Close the back of a bench instrument's cabinet with a panel that holds its mains and air inlets, lets out 20 W of heat, keeps fingers from mains parts and bears the rear edges of two covers, which are 466 mm wide inside with 4 mm corner radii and have their undersides at z 178.5. In mm from the machine's middle (x) and the bench (z), it lies on the base's flat back, with M4 threads at x -205, -90, 80, 205, z 18; a post outside, 29 wide about x -6.5, is bolted through it with M5 at x -14.5 and 1.5, z 18, and its head passes inwards above z 168. It takes a C14 inlet (27 x 31.5, M3 screws 40 apart) at (-75, 60), M16 fittings at (195, 110) and (140, 85), M4 cable clips at (-44, 118) and x 25, 110, 202, z 162, and an M4 earth stud at (-120, 70); 100 a year.

A wide, flat wall with many openings suits sheet metal: at 100 a year a laser cuts every hole without tooling. I use 1.5 mm 5052-H32, folded once and painted. The earth stud's hole and a round of 10 mm about it on the inner face are masked, because paint under the ring terminal would cut the panel off from its earth.

The fold makes a flange 16 mm deep along the top. It stiffens the free edge, which is 465 mm long, except at the slot for the post's head, which cuts the flange into lengths of 206 and 219 mm. The covers rest on both. Each top corner is notched by 5 mm, because a square corner would foul the 4 mm radius inside the covers' bends.

A slot 30 mm wide lets the post's head through with 0.5 mm on each side, and starts 5 mm below it. At its foot the panel is clamped between post and base by the post's two M5 screws.

Heat leaves through 16 upright slots of 3 x 40 mm, about 19 cm² in all, and 3 mm is too narrow for a finger. The inlet's opening is 27.5 x 32 mm, 0.25 mm clear all round.

The model, in CadQuery:

```python
"""Rear panel. Its top flange carries the covers."""

import cadquery as cq

DOWN = (0, 0, -1)
SIDES = (-1, 1)
CLEAR = {2: 2.4, 3: 3.4, 4: 4.5, 5: 5.5}  # clearance holes
BASE_DEPTH = 283
CENTRE_X = -6.5  # of the post
CABINET_HALF = 235.5
CABINET_TOP = 181
COVER_T = 2.5
INNER_HALF, INNER_TOP = CABINET_HALF - COVER_T, CABINET_TOP - COVER_T
PANEL_HALF = INNER_HALF - 0.3
BUSH_PLAY = 0.2
REAR_T, REAR_FOOT, REAR_FLANGE, REAR_NOTCH, REAR_SCREW_X, REAR_SCREW_Z = 1.5, 6, 16, 5, (-205, -90, 80, 205), 18
REAR_Y = BASE_DEPTH + REAR_T
INLET_AT, FILTER_AT, REGULATOR_AT = (-75, 60), (195, 110), (140, 85)  # x, z on the rear panel
INLET_CUT_OUT, INLET_SCREW_HALF, BULKHEAD_D = (27.5, 32, 2), 20, 16  # IEC 60320 C14 inlet with fuse, and the air parts' thread
VENTS_AT, VENT_PITCH, VENT_COUNT, VENT_SIZE = (60, 105), (9, 50), (8, 2), (40, 3)
BRIDGE_HALF = 14.5
REAR_POST_HEAD = (268, 168)
REAR_POST_SCREW_HALF = 8
PANEL_EARTH_AT = (-120, 70)
MAINS_RISER, MAINS_X, MAINS_Z = (-44, 118), (25, 110, 202), 162  # screws in the rear panel
MAINS_CLIPS = {"rear 1": (*MAINS_RISER, (1, 0, -1)), **{f"rear {n}": (x, MAINS_Z, DOWN) for n, x in enumerate(MAINS_X, 2)}}  # screw, and the side of the loop


def block(x, y, z):
    """A box between two values on each axis."""
    return cq.Workplane("XY", origin=(min(x), min(y), min(z))).box(
        abs(x[1] - x[0]), abs(y[1] - y[0]), abs(z[1] - z[0]), centered=False
    )


def around(middle, half):
    return middle - half, middle + half


flange_y = REAR_Y - REAR_FLANGE
panel = (
    cq.Workplane("YZ", origin=(-PANEL_HALF, 0, 0))
    .moveTo(BASE_DEPTH, REAR_FOOT)
    .lineTo(REAR_Y, REAR_FOOT)
    .lineTo(REAR_Y, INNER_TOP - 2 * REAR_T)
    .tangentArcPoint((REAR_Y - 2 * REAR_T, INNER_TOP), relative=False)
    .lineTo(flange_y, INNER_TOP)
    .lineTo(flange_y, INNER_TOP - REAR_T)
    .lineTo(BASE_DEPTH - REAR_T, INNER_TOP - REAR_T)
    .tangentArcPoint((BASE_DEPTH, INNER_TOP - 2 * REAR_T), relative=False)
    .close()
    .extrude(2 * PANEL_HALF)
)
panel = panel.cut(block(around(CENTRE_X, BRIDGE_HALF + 0.5), (flange_y, REAR_Y), (REAR_POST_HEAD[1] - REAR_NOTCH, INNER_TOP)))
for side in SIDES:
    panel = panel.cut(block((side * PANEL_HALF, side * (PANEL_HALF - REAR_NOTCH)), (flange_y, REAR_Y), (INNER_TOP - REAR_NOTCH, INNER_TOP)))

rear = cq.Workplane("XZ", origin=(0, REAR_Y, 0))
for d, places in (
    (CLEAR[4], [*[(x, REAR_SCREW_Z) for x in REAR_SCREW_X], *[clip[:2] for clip in MAINS_CLIPS.values()]]),
    (4, [PANEL_EARTH_AT]),
    (CLEAR[5], [(CENTRE_X + side * REAR_POST_SCREW_HALF, REAR_SCREW_Z) for side in SIDES]),
    (CLEAR[3], [(INLET_AT[0] + side * INLET_SCREW_HALF, INLET_AT[1]) for side in SIDES]),
    (BULKHEAD_D + BUSH_PLAY, [FILTER_AT, REGULATOR_AT]),
):
    panel = panel.cut(rear.pushPoints(places).circle(d / 2).extrude(REAR_T))

inlet_width, inlet_height, inlet_radius = INLET_CUT_OUT
panel = panel.cut(rear.center(*INLET_AT).rect(inlet_width, inlet_height).extrude(REAR_T).edges("|Y").fillet(inlet_radius))
panel = panel.cut(rear.center(*VENTS_AT).rarray(*VENT_PITCH, *VENT_COUNT).slot2D(*VENT_SIZE, 90).extrude(REAR_T))

result = panel
```
